On each side of a toy tank's turret a hollow plastic trunnion, 13 mm across, passes through an upright support and needs a cover that also keeps the support on it. The support's outer face is zero. Its eye is 13.5 mm wide, its head has a 21.8 mm radius, and its leg runs on downward. The trunnion ends 5 mm out, with a small moulding mark standing proud on its end face 5.6 mm from the axis. The cover turns with the trunnion through 30° and mustn't rub on the support. A child may push on it with 50 N toward the turret. It is the first thing people see from the side and should look like a heavy metal gear. 200,000 a year.

This is mostly a show piece, so it is an ABS shell, about 1.5 to 2 mm thick, painted silver, with 28 teeth round a rim 51 mm across, six rivet marks and a band over its dome. None of the teeth mesh with anything.

Inside, a collar of 13.2 mm bore fits 3.2 mm over the trunnion's end, and the glue holds mainly in it. The end rests on four ribs inside the collar. They stand diagonal to the moulding mark, so the disc can go on either way up and still seat flat.

The rim is larger than the support's head and stands 0.4 mm off its leg. It turns freely, and under a push it lands on the leg, so the glue doesn't carry everything. The middle is cored from behind against sink marks in the painted face. A hollow only 9 mm wide, inside the collar, would leave plastic up to 3.7 mm thick under the dome, 3.8 mm under the ring at the dome's edge and 5.2 mm under the band, and sink marks would show. So the hollow reaches out to the ring, inside and outside the collar, and leaves about 1.5 mm under dome, band and ring, and about 2 mm in their corners. Collar and ribs are only 0.9 mm thick, to keep their own roots from sinking the face. All of it opens in one direction, so the mould needs no slide.

The part in FreeCAD (millimetres):

```python
"""Pivot disc. Its back at z = 0, which is 0.4 mm out from the support's outer face; z runs outward."""

from math import radians, sqrt, tan
import FreeCAD as App
import Part
from FreeCAD import Vector

WALL = 1.5
DRAFT = 1.0
PIN_DRAFT = 0.6
TRUNNION_D = 13
DISC_R, DISC_TEETH, DISC_BACK, DISC_FACE, DISC_RIVETS = 24.6, 28, 27.4, 32.5, 6
ORIGIN, X, Z = Vector(0, 0, 0), Vector(1, 0, 0), Vector(0, 0, 1)


def lean(height, draft=DRAFT):
    return height * tan(radians(draft))


def polygon(points, y=0):
    """A closed outline of (x, z) points, upright at y."""
    return Part.makePolygon([Vector(x, y, z) for x, z in [*points, points[0]]])


def turned(profile):
    """Revolves a profile of (radius, z) about the z axis."""
    return Part.Face(polygon(profile)).revolve(ORIGIN, Z, 360)


def post(d, z0, z1, draft=PIN_DRAFT):
    """A round boss or pocket from its root at z0 to its tip at z1, where it is d across."""
    return turned([(0, z0), (d / 2 + lean(abs(z1 - z0), draft), z0), (d / 2, z1), (0, z1)])


def around(shape, count, start=0):
    """Copies of a shape, evenly spaced about the z axis."""
    return [shape.rotated(ORIGIN, Z, start + i * 360 / count) for i in range(count)]


rim = DISC_FACE - DISC_BACK

# coring: follows the dome, and the band out to the ring's own hollow, about 1.5 under their faces
coring = turned([(0, 0), (13.7, 0), (13.7, rim - 0.8), (9, rim + 0.8), (4, rim + 1.9), (0, rim + 2.1)])
under_band = [(-14.5, rim - 2), (-14.5, rim + 1.4), (-7.5, rim + 2.8), (-3.5, rim + 3.4), (3.5, rim + 3.4), (7.5, rim + 2.8), (14.5, rim + 1.4), (14.5, rim - 2)]
hollow = Part.Face(polygon(under_band, -5)).extrude(Vector(0, 10, 0))
low, high = 3 - lean(-3), 3 - lean(4)
drafted = Part.Face(Part.makePolygon([
    Vector(-16, -low, rim - 3), Vector(-16, low, rim - 3),
    Vector(-16, high, rim + 4), Vector(-16, -high, rim + 4),
    Vector(-16, -low, rim - 3),
])).extrude(Vector(32, 0, 0))
coring = coring.fuse(hollow.common(drafted)).removeSplitter()

# inside: a collar for the trunnion's end, and four ribs on which it rests, clear of its gate mark
collar = turned([(TRUNNION_D / 2 + 0.05, rim + 4), (TRUNNION_D / 2 + 1.05, rim + 4), (TRUNNION_D / 2 + 0.95, 1.4), (TRUNNION_D / 2 + 0.15, 1.4)])
d = lean(4.4, PIN_DRAFT)
# a wedge tapers along y, so it is turned upright
rib = Part.makeWedge(4.9 + d, rim - 0.4, -0.47 + d, -0.47, 4.9,
                     7 - d, rim + 4, 0.47 - d, 0.47, 7).rotated(ORIGIN, X, 90)
inside = collar.multiFuse(around(rib, 4, 45)).removeSplitter()
inside = inside.common(coring.translated(Vector(0, 0, WALL / 2)))  # they end within the wall

# the ring and the dome
profile = [(12.6, rim + 1.2), (13, rim + 3.4), (15.2, rim + 3.4), (15.8, rim + 2.8), (DISC_R - 0.8, rim + 0.2), (DISC_R - 0.2, rim - 0.6), (DISC_R, 0),
           (DISC_R - WALL, 0), (DISC_R - WALL - 0.3, rim - 1.3), (15, rim + 1),
           (14.7, rim + 1.9), (14.4, rim + 1.9), (14.1, rim + 0.5), (13.2, rim - 0.4), (0, rim - 0.4), (0, rim + 3.6)]
points = [Vector(x, 0, z) for x, z in profile]
top, edge = points[-1], points[0]
chord = edge - top
sagitta = 34 - sqrt(34 ** 2 - (chord.Length / 2) ** 2)
middle = (top + edge) * 0.5 + Vector(-chord.z, 0, chord.x).normalize() * sagitta
dome = Part.Arc(top, middle, edge).toShape()
p = Part.Face(Part.Wire(Part.makePolygon(points).Edges + [dome])).revolve(ORIGIN, Z, 360)

# the teeth
d = lean(rim - 0.8, 6)
tooth = Part.makeWedge(-1, 0, -1.9, -1.9 + d, -1 + d,
                       1, rim - 0.8, 1.9, 1.9 - d, 1 - d).rotated(ORIGIN, X, 90)
p = p.multiFuse(around(tooth.translated(Vector(DISC_R, 0, 0)), DISC_TEETH)).removeSplitter()

# the band across the dome, and the rivets
sides = Part.makePolygon([Vector(x, -4.3, z) for x, z in [(13.2, rim + 3), (13.2, rim + 1), (-13.2, rim + 1), (-13.2, rim + 3)]])
arc = Part.Arc(Vector(-13.2, -4.3, rim + 3), Vector(0, -4.3, rim + 5), Vector(13.2, -4.3, rim + 3)).toShape()
band = Part.Face(Part.Wire(sides.Edges + [arc])).extrude(Vector(0, 8.6, 0))
p = p.fuse(band).removeSplitter()
rivet = post(3.4, 1.5, -0.6, draft=12).translated(Vector(19.4, 0, rim + 1.6))
p = p.cut(around(rivet, DISC_RIVETS, 30))

p = p.cut(coring).fuse(inside).removeSplitter()

result = p
Part.show(result)
```
